The left landing leg of a 0.3 kg camera drone; 50,000 a year. Datum: the floor under the craft's centre; x left, y aft, z up, mm.
- Keel: an upright flank at x = 13.5, y -19 to 15.5, z 63 to 80, with 1.35 mm holes at y = -9 and 5, z = 68.7, for 1.7 x 8 thread-forming screws with heads 1.4 high.
- Canopy: a band above z = 71 stands 4 off that flank. At y = 12, z = 69.5 its screw boss, 5.5 across, meets a boss on the keel.
- Rubber feet: two, 4.7 high, centred at x = 54.5, y = -61.5 and 47. Each has a 2.9 x 7.1 slot in its top, centred at x = 54, long side along y. Below z = 3.2 the slot widens to 5 x 9.
- Camera and its lead: keep out of x below 22 for z under 55.
- Load: 10 N upward between the feet, and knocks from the side.
- Used on grass and paving, in view.

A leg that gets knocked sideways should give and come back, so I mould it in nylon, PA6, as one piece.

A rail runs from foot to foot. Four curved struts, 4.4 mm wide, rise from it in two crossing arches to a bar on the keel. They bow outward, clear of the camera. At the bar the load's moment is about 10 N x 37 mm = 370 N mm, roughly 10 MPa in the struts.

Two screws hold the bar. Their recesses are 0.8 mm deep, so the 1.4 mm heads stand 0.6 mm proud. The bar thins to about 1.9 mm at its top, to slip behind the canopy. The 10 N tries to turn the leg about that top edge: 10 x 41 / 8.3 = 49 N, or 25 N a screw.

The rail is 6 mm wide, so I core it to walls of about 1.2 mm: from below between ribs, and from the inner side over the feet. Its roof is thicker, up to 2.7 mm at mid-length. Under it, two tabs with a 0.8 mm barb all round snap into the feet.

The model, in build123d:

```python
"""Skid left."""

import math
from functools import cache
from build123d import *

ROTOR_X, ROTOR_Y = 105, 105
BODY_Z = 105
DRAFT = 1.0
LIGHT_DRAFT = 0.6
CLEAR_D = 1.9
HEAD_ROOM_D = 3.6
LONG = 8
KEEL_X = 13.5
KEEL_Z = -42
SKID_SCREWS_Y, SKID_SCREW_Z, SKID_SEAT, SKID_BAR = (-9, 5), 68.7, 3, (-12.5, 8.4, 62, 76.5)
SKID_TONGUE_T = 1.8  # at the bar's top, behind the canopy
SKID_OUTER, SKID_INNER = [(56.8, 13), (43.3, 41.5), (17.3, 66.8)], [(53.2, 13), (40, 39), (17.3, 61)]  # three points on each arc
STRUTS = [[(-40.5, 11), (-19.5, 42), (-6.5, 68)], [(-18.5, 11), (1.5, 40), (6.2, 68)], [(9.5, 11), (0.8, 42), (-7.5, 68)], [(20.5, 11), (11.5, 40), (5.5, 68)]]
STRUT_W, STRUT_CROWN_R, RAIL_NOSE_R = 4.4, 3.2, 3
RAIL_X, RAIL_Y, RAIL_Z, RAIL_TOP, RAIL_END_TOP = (52.5, 58.5), (-67, 57.5), 4.8, 14, 10.5
RAIL_WALL, RAIL_RIBS = 1.2, (-39, -17, 15)
FEET_Y = (-61.5, 47)
FOOT_TAB, FOOT_BARB, FOOT_CATCH_Z = (3, 7, 3.2), 0.8, 3.1  # barbed all round
LEFT = (1, 0, 0)
AFT = (0, 1, 0)


def tan(degrees):
    return math.tan(math.radians(degrees))


def polar(radius, degrees):
    return radius * math.cos(math.radians(degrees)), radius * math.sin(math.radians(degrees))


def both_sides(half):
    """A closed outline from its half at +X."""
    return [*half, *((-x, y) for x, y in reversed(half) if x)]


def span(u0, u1, v0, v1):
    """The corners of a rectangle."""
    return [(u0, v0), (u1, v0), (u1, v1), (u0, v1)]


def draw(builder, amount, draft=DRAFT, mode=Mode.ADD):
    """Extrudes the last sketch with draft: it narrows as it leaves its plane, or widens if draft is negative."""
    for face, plane in zip(builder.pending_faces, builder.pending_face_planes):
        way = plane.z_dir * math.copysign(1, amount)
        solid = Solid.extrude(face, way * abs(amount))
        walls = [f for f in solid.faces() if abs(f.normal_at().dot(way)) < 0.5]
        add(solid.draft(walls, Plane(plane.origin, z_dir=way), draft), mode=mode)
    builder.pending_faces, builder.pending_face_planes = [], []


def pin(at, way, d, length, draft=0):
    """A round solid, d across at its root."""
    plane = Plane(at, z_dir=way)
    return Solid.make_cone(d / 2, d / 2 - length * tan(draft), length, plane) if draft else Solid.make_cylinder(d / 2, length, plane)


def bore(at, way, d, depth, draft=0):
    add(pin(at, way, d, depth, draft), mode=Mode.SUBTRACT)


SKID_HEEL = BODY_Z + KEEL_Z - 0.3


def barb(width):
    """One side of a foot's tab, from its neck down to its tip."""
    neck = width / 2
    return [(neck, FOOT_CATCH_Z), (neck + FOOT_BARB, FOOT_CATCH_Z), (neck + FOOT_BARB, FOOT_CATCH_Z - 0.5), (neck - 0.1, RAIL_Z - FOOT_TAB[2])]


@cache
def skid_bow():
    """The left skid as seen from the front: foot tab, rail, arch and top bar."""
    top = SKID_BAR[3] + 1
    with BuildPart() as bow:
        with BuildSketch(Plane.XZ):
            with BuildLine():
                ThreePointArc(*SKID_OUTER)
                Polyline(SKID_OUTER[2], (SKID_OUTER[2][0], SKID_SCREW_Z + 1), (KEEL_X + SKID_TONGUE_T, top), (KEEL_X, top), (KEEL_X, SKID_HEEL), SKID_INNER[2])
                ThreePointArc(*SKID_INNER)
                tab = [(RAIL_X[0] + FOOT_TAB[0] / 2 - u, z) for u, z in both_sides([*barb(FOOT_TAB[0]), (FOOT_TAB[0] / 2 - 0.1, 0)])]
                Polyline(SKID_INNER[0], (RAIL_X[0], SKID_INNER[0][1] - 0.3), *tab, (RAIL_X[0] + FOOT_TAB[0], RAIL_Z - 0.2),
                         (RAIL_X[1] - 0.6, RAIL_Z), (RAIL_X[1], RAIL_Z + 0.6), (RAIL_X[1], SKID_OUTER[0][1] - 1.2), SKID_OUTER[0])
            make_face()
        extrude(amount=ROTOR_Y, both=True)
    return bow.part


def rail_roof(y):
    front, back = RAIL_Y
    arch = RAIL_TOP - (RAIL_TOP - RAIL_END_TOP) * ((2 * y - front - back) / (back - front - 4)) ** 2
    return min(arch, SKID_INNER[0][1] - 0.5) - RAIL_WALL


RAIL_STOPS = [FEET_Y[0] + FOOT_TAB[1] / 2 + 1.5, *RAIL_RIBS, FEET_Y[1] - FOOT_TAB[1] / 2 - 1.5]


@cache
def rail_pockets():
    """Over the feet the rail is cored from its inner side."""
    with BuildPart() as pockets:
        with BuildSketch(Plane.YZ.offset(RAIL_X[0])):
            for y0, y1 in ((RAIL_Y[0] + RAIL_WALL + 0.6, RAIL_STOPS[0] - RAIL_WALL / 2), (RAIL_STOPS[-1] + RAIL_WALL / 2, RAIL_Y[1] - RAIL_WALL - 0.6)):
                Polygon((y0, RAIL_Z + RAIL_WALL), (y1, RAIL_Z + RAIL_WALL), (y1, rail_roof(y1)), (y0, rail_roof(y0)))
        draw(pockets, RAIL_X[1] - RAIL_X[0] - RAIL_WALL - 0.2)
    return pockets.part


@cache
def rail_channels():
    """Between the feet it is cored from below, between ribs, so that both its flanks take a knock from the side."""
    with BuildPart() as roof:
        with BuildSketch(Plane.YZ):
            Polygon((RAIL_Y[1], 0), (RAIL_Y[0], 0), *((y, rail_roof(y)) for y in (RAIL_Y[0], *RAIL_STOPS, RAIL_Y[1])))
        extrude(amount=ROTOR_X, both=True)
    with BuildPart() as channels:
        with BuildSketch(Plane.XY.offset(RAIL_Z - 1)):
            for y0, y1 in zip(RAIL_STOPS, RAIL_STOPS[1:]):
                Polygon(*span(RAIL_X[0] + RAIL_WALL, RAIL_X[1] - RAIL_WALL, y0 + RAIL_WALL / 2, y1 - RAIL_WALL / 2))
        draw(channels, RAIL_TOP, LIGHT_DRAFT)
        add(roof.part, mode=Mode.INTERSECT)
    return channels.part


def strut_crown(strut):
    """The room of a strut under its rounded outer face."""
    bow, line = Edge.make_three_point_arc(*((x, 0, z) for x, z in SKID_OUTER)), Edge.make_three_point_arc(*strut)
    hub, middle, sections = bow.arc_center, line.arc_center, []
    foot, top = (math.degrees(math.atan2(z - hub.Z, x - hub.X)) for x, z in SKID_OUTER[::2])
    for k in range(9):
        out = Vector(1, 0, 0).rotate(Axis.Y, 2 - foot - k * (top - foot + 4) / 8)
        at = hub + out * (bow.radius + 0.15)
        y = middle.X + math.copysign(math.sqrt(line.radius ** 2 - (at.Z - middle.Y) ** 2), strut[1][0] - middle.X)
        u, v = polar(STRUT_CROWN_R, 30)
        rim = [(u, v - STRUT_CROWN_R), (2 * STRUT_W, -1.5 * STRUT_W), (2 * STRUT_W, -3 * STRUT_W)]
        outline = Wire([Edge.make_three_point_arc((-u, rim[0][1]), (0, 0), rim[0]), *Wire.make_polygon(both_sides(rim), close=False).edges()])
        sections.append(Plane(at + (0, y, 0), x_dir=AFT, z_dir=Vector(AFT).cross(out)) * outline)
    return Solid.make_loft(sections)


@cache
def skid_strut(k):
    with BuildPart() as strut:
        with BuildSketch(Plane.YZ.offset(RAIL_X[1])):
            with BuildLine():
                edges = [ThreePointArc(*((y + edge * STRUT_W / 2, z) for y, z in STRUTS[k])) for edge in (-1, 1)]
                Line(edges[0] @ 0, edges[1] @ 0)
                Line(edges[0] @ 1, edges[1] @ 1)
            make_face()
        draw(strut, KEEL_X - RAIL_X[1], -LIGHT_DRAFT)
        add(strut_crown(STRUTS[k]), mode=Mode.INTERSECT)
        add(skid_bow(), mode=Mode.INTERSECT)
    return strut.part


@cache
def skid(side):
    """A cored rail under two crossing arches; with its rubber feet on, it stands on z = 0."""
    front, back = RAIL_Y
    with BuildPart() as leg:
        with BuildSketch(Plane.YZ.offset(RAIL_X[1])):
            with BuildLine():
                ThreePointArc((front + 2, RAIL_END_TOP), ((front + back) / 2, RAIL_TOP), (back - 2, RAIL_END_TOP))
                RadiusArc((back - 2, RAIL_END_TOP), (back, RAIL_END_TOP - 2.5), RAIL_NOSE_R)
                Polyline((back, RAIL_END_TOP - 2.5), (back, RAIL_Z), (front, RAIL_Z), (front, RAIL_END_TOP - 2.5))
                RadiusArc((front, RAIL_END_TOP - 2.5), (front + 2, RAIL_END_TOP), RAIL_NOSE_R)
            make_face()
            with Locations(*((y, 0) for y in FEET_Y)):
                Polygon(*both_sides([(FOOT_TAB[1] / 2, RAIL_Z), *barb(FOOT_TAB[1])]))
            Polygon(*span(*SKID_BAR))
        draw(leg, KEEL_X - RAIL_X[1], -LIGHT_DRAFT)
        add(skid_bow(), mode=Mode.INTERSECT)
        for k in range(len(STRUTS)):
            add(skid_strut(k))
        add([rail_pockets(), rail_channels()], mode=Mode.SUBTRACT)
        for y in SKID_SCREWS_Y:
            bore((KEEL_X, y, SKID_SCREW_Z), LEFT, CLEAR_D, SKID_SEAT)
            bore((KEEL_X + SKID_SEAT, y, SKID_SCREW_Z), LEFT, HEAD_ROOM_D, LONG, -DRAFT)
        if side < 0:
            mirror(about=Plane.YZ, mode=Mode.REPLACE)
    return leg.part


result = skid(1)
```
